In a robot wrist this cap closes the gear's housing and carries the output bearing. Datum: the middle of the wrist; X is its axis, and Z points to the hand when the wrist is straight.

- Housing: bore 50.01 mm, end face at x = 18.5, outside 54.6.
- Gear ring: face at x = 5.5, with a pilot 38 h6, 2 long. It is to be clamped by six M3 button-head screws (heads 1.65 high) on a 44 mm circle, the first toward +Y, which go through it into the housing. The gear's cup turns inside the cap; it is 35.4 across and reaches x = 11.5.
- Crossed roller bearing 20 × 31 × 5, from x = 12 to 17, which must run true to the gear's pilot within a few hundredths.
- Lip seal 24 × 28 × 3, with its outer face at x = 21.5.
- The turning yoke begins at x = 23.5. It has a dog 2.8 wide on a radius of 16.7, with round ends whose centres lie ±10° from −Z when the wrist is straight, reaching in to x = 18.8, which must stop the wrist at ±73°.
- Torque up to 11 N m. 300 a year.

What matters here is that the gear and its output share one centre. The cap is turned from 6061-T6, and the seats for the gear's pilot and the roller bearing are bored in one chucking, so no other fit stands between them.

The pilot alone centres the cap. Its barrel is 49.8 mm across, 0.1 clear of the housing all round, so the two do not fight. The rim stops 0.1 mm short of the housing's face, so the screws clamp the gear ring and not the rim.

The bearing is pressed against a shoulder at x = 17, and the seal sits outside it.

The dog runs in an arc groove 3.4 mm wide and 3 deep, whose ends are the wrist's stops. At 11 N m the dog pushes with 11 / 0.0167 = 660 N, on 2.8 × 2.7 mm: about 87 MPa on average. The six screw heads are sunk in 6 mm counterbores.

The part in FreeCAD (millimetres):

```python
"""Output cap."""

import math
import FreeCAD as App
import Part
from FreeCAD import Vector

WRIST_RANGE = 70
PAST = 3
JOURNAL = 0.006
LEAD_IN = 0.3
DOG_R, DOG_W, DOG_HALF, DOG_DEEP = 16.7, 2.8, 10, 3  # the wrist's stop: a dog on the yoke in a groove of the output cap
HUB_D = 24
DRUM_R = 27.3
DRUM_HALF = 21.5
DRUM_SEAM = 18.5
SPLINE_D = 50
SPLINE_AT = 1
SPLINE_W = 4.5
SPLINE_CIRCLE = 44
CUP_END = 12
SPLINE_PILOT, CAP_PLAY = (38, 2), 0.2  # the circular spline's h6 pilot centres the output cap, which stands free of the drum's bore
LIP_SEAL = (HUB_D, 28, 3)
RING_GRIP = 0.012
CROSS_ROLLER = (20, 31, 5)


def polar(radius, degrees, centre=(0, 0)):
    return centre[0] + radius * math.cos(math.radians(degrees)), centre[1] + radius * math.sin(math.radians(degrees))


def circle_of(diameter, count, start=0):
    return [polar(diameter / 2, start + 360 * k / count) for k in range(count)]


def arc_slot(width, radius, middle, half, x):
    """A slot with round ends along a circle, so many degrees to either side of its middle."""
    inner, outer = radius - width / 2, radius + width / 2
    on = lambda r, k: Vector(x, *polar(r, middle + k * half))
    end = lambda k: Vector(x, *polar(width / 2, middle + k * (half + 90), polar(radius, middle + k * half)))
    arcs = [(on(outer, -1), on(outer, 0), on(outer, 1)), (on(outer, 1), end(1), on(inner, 1)), (on(inner, 1), on(inner, 0), on(inner, -1)), (on(inner, -1), end(-1), on(outer, -1))]
    return Part.Face(Part.Wire([Part.Arc(*arc).toShape() for arc in arcs]))


def holes(d, spots, start, end):
    return [Part.makeCylinder(d / 2, end - start, Vector(start, y, z), Vector(1, 0, 0)) for y, z in spots]


def turned(*profile):
    """Revolves corners (radius, place along the axis)."""
    points = [Vector(x, r, 0) for r, x in profile]
    face = Part.Face(Part.makePolygon(points + points[:1]))
    return face.revolve(Vector(0, 0, 0), Vector(1, 0, 0), 360)


SPLINE_SCREWS = circle_of(SPLINE_CIRCLE, 6, 0)
SPLINE_FACE = SPLINE_AT + SPLINE_W
CAP_SEAT = 19.5
ROLLER_SEAT = (CROSS_ROLLER[1] - RING_GRIP) / 2
SEAL_SEAT, SEAL_AT, CAP_R, CAP_BORE = LIP_SEAL[1] / 2, DRUM_HALF - LIP_SEAL[2], (SPLINE_D - CAP_PLAY) / 2, 13.4
PILOT_SEAT, PILOT_FLOOR = (SPLINE_PILOT[0] + JOURNAL) / 2, SPLINE_FACE + SPLINE_PILOT[1] + 0.3
CAP_OUTSIDE = [(DRUM_R - 0.5, DRUM_HALF), (DRUM_R, DRUM_HALF - 0.5), (DRUM_R, DRUM_SEAM + 0.1), (CAP_R, DRUM_SEAM + 0.1), (CAP_R, SPLINE_FACE + 0.5), (CAP_R - 0.5, SPLINE_FACE)]
CAP_SEATS = [(PILOT_SEAT + LEAD_IN, SPLINE_FACE), (PILOT_SEAT, SPLINE_FACE + LEAD_IN), (PILOT_SEAT, PILOT_FLOOR), (18.3, PILOT_FLOOR), (18.3, CUP_END), (ROLLER_SEAT + LEAD_IN, CUP_END),
             (ROLLER_SEAT, CUP_END + LEAD_IN), (ROLLER_SEAT, CUP_END + CROSS_ROLLER[2]), (CAP_BORE, CUP_END + CROSS_ROLLER[2])]
SEAL_ROOM = [(SEAL_SEAT + LEAD_IN, DRUM_HALF), (SEAL_SEAT, DRUM_HALF - LEAD_IN), (SEAL_SEAT, SEAL_AT), (CAP_BORE, SEAL_AT)]
OUTPUT_CAP = [*CAP_OUTSIDE, *CAP_SEATS, *SEAL_ROOM[::-1]]

cap = turned(*OUTPUT_CAP)
cap = cap.cut(holes(3.4, SPLINE_SCREWS, SPLINE_FACE, CAP_SEAT))
cap = cap.cut(holes(6, SPLINE_SCREWS, CAP_SEAT, DRUM_HALF))
room = 0.3  # round the dog
groove = arc_slot(DOG_W + 2 * room, DOG_R, -90, DOG_HALF + WRIST_RANGE + PAST - math.degrees(room / DOG_R), DRUM_HALF - DOG_DEEP)
cap = cap.cut(groove.extrude(Vector(DOG_DEEP, 0, 0)))

result = cap
Part.show(result)
```
